- Locates a robot's traction battery on the frame, so that it can't slide when the robot brakes or turns.
- Battery: 243 x 204 x 117 mm, 10 kg, lifted in from above. It stands on a 3 mm rubber mat.
- Datum: under the battery's middle, on top of the frame's ribs; x runs along the 243 mm side.
- M5 threads in the ribs at x = 29.5 and -110.5, y = ±80.
- A hold-down strap, 30 mm wide, crosses at x = -18.5. Its legs run down to the ribs with their inner faces at y = ±103.
- The hardest stop pushes the battery sideways with about 50 N; the strap takes the lift.
- Indoor, dry.
- 60 a year.

The strap holds the battery down, so the tray only has to stop it sliding. A shallow folded tray does that: 2 mm DC01, cut, four walls turned up, then powder coated.

Inside it measures 245 x 206 mm, 1 mm of play all round, so the battery drops in. The walls are 22 mm high. Tray floor and mat lift the battery by 5 mm, which leaves 17 mm of wall against its sides. At the wall's top, 50 N bends even the shortest wall, 85 mm long, with only about 19 MPa.

The long sides can't have full walls, because these would stand where the strap's legs come down. Each has one wall 85 mm long that starts at x = 15, well past the strap's edge at -3.5. The corners stay open, so nothing needs welding. Four 5.5 mm holes match the ribs' threads, and low screw heads disappear in the mat's thickness.

The part in FreeCAD (millimetres):

```python
"""Battery tray. Origin: the middle of the underside."""

import math
import FreeCAD as App
import Part
from FreeCAD import Vector

SIDES = (-1, 1)  # right, left
CLEAR = {2: 2.4, 3: 3.4, 4: 4.5, 5: 5.5, 6: 6.6}  # clearance holes, ISO 273 medium
END_RIB_Y = 80
END_RIB_TAPS = (160, 220, 300)
BATTERY_X, BATTERY_SIZE = -189.5, (243, 204, 117)
TRAY_T = 2
TRAY_WALL = 22
TRAY_PLAY = 1
TRAY_SIDES = (15, 100)


def bent_section(lap, height, thickness, radius):
    """The section of a sheet bent up through a right angle. The bend starts at x = 0, and radius is its inner one."""
    outer = radius + thickness
    s = math.sqrt(0.5)
    edges = [
        Part.LineSegment(Vector(-lap, 0, 0), Vector(0, 0, 0)),
        Part.Arc(Vector(0, 0, 0), Vector(outer * s, outer - outer * s, 0), Vector(outer, outer, 0)),
        Part.LineSegment(Vector(outer, outer, 0), Vector(outer, height, 0)),
        Part.LineSegment(Vector(outer, height, 0), Vector(radius, height, 0)),
        Part.LineSegment(Vector(radius, height, 0), Vector(radius, outer, 0)),
        Part.Arc(Vector(radius, outer, 0), Vector(radius * s, outer - radius * s, 0), Vector(0, thickness, 0)),
        Part.LineSegment(Vector(0, thickness, 0), Vector(-lap, thickness, 0)),
        Part.LineSegment(Vector(-lap, thickness, 0), Vector(-lap, 0, 0)),
    ]
    return Part.Face(Part.Wire([edge.toShape() for edge in edges]))


def across_edge(a, b):
    """A placement square to the edge from a to b, at b: x points outward, y up, and z back toward a."""
    way = (Vector(*b) - Vector(*a)).normalize()
    turn = App.Rotation(Vector(way.y, -way.x, 0), Vector(0, 0, 1), Vector(-way.x, -way.y, 0), "ZXY")
    return App.Placement(Vector(*b), turn)


TRAY_HOLES = [(-x - BATTERY_X, side * END_RIB_Y) for x in END_RIB_TAPS[::2] for side in SIDES]
TRAY_FLAT = [size + 2 * TRAY_PLAY - 2 * TRAY_T for size in BATTERY_SIZE[:2]]  # between the bends

x, y = TRAY_FLAT[0] / 2, TRAY_FLAT[1] / 2
wall = bent_section(1, TRAY_WALL, TRAY_T, TRAY_T)
start, end = TRAY_SIDES

tray = Part.makeBox(TRAY_FLAT[0], TRAY_FLAT[1], TRAY_T, Vector(-x, -y, 0))
walls = []
for a, b in (((x, 2 - y), (x, y - 2)), ((-x, y - 2), (-x, 2 - y)), ((start, -y), (end, -y)), ((end, y), (start, y))):
    length = math.dist(a, b)
    walls.append(wall.extrude(Vector(0, 0, length)).transformed(across_edge(a, b).toMatrix()))
tray = tray.multiFuse(walls).removeSplitter()

holes = [Part.makeCylinder(CLEAR[5] / 2, TRAY_T + 2, Vector(hx, hy, -1)) for hx, hy in TRAY_HOLES]
tray = tray.cut(holes)

result = tray
Part.show(result)
```
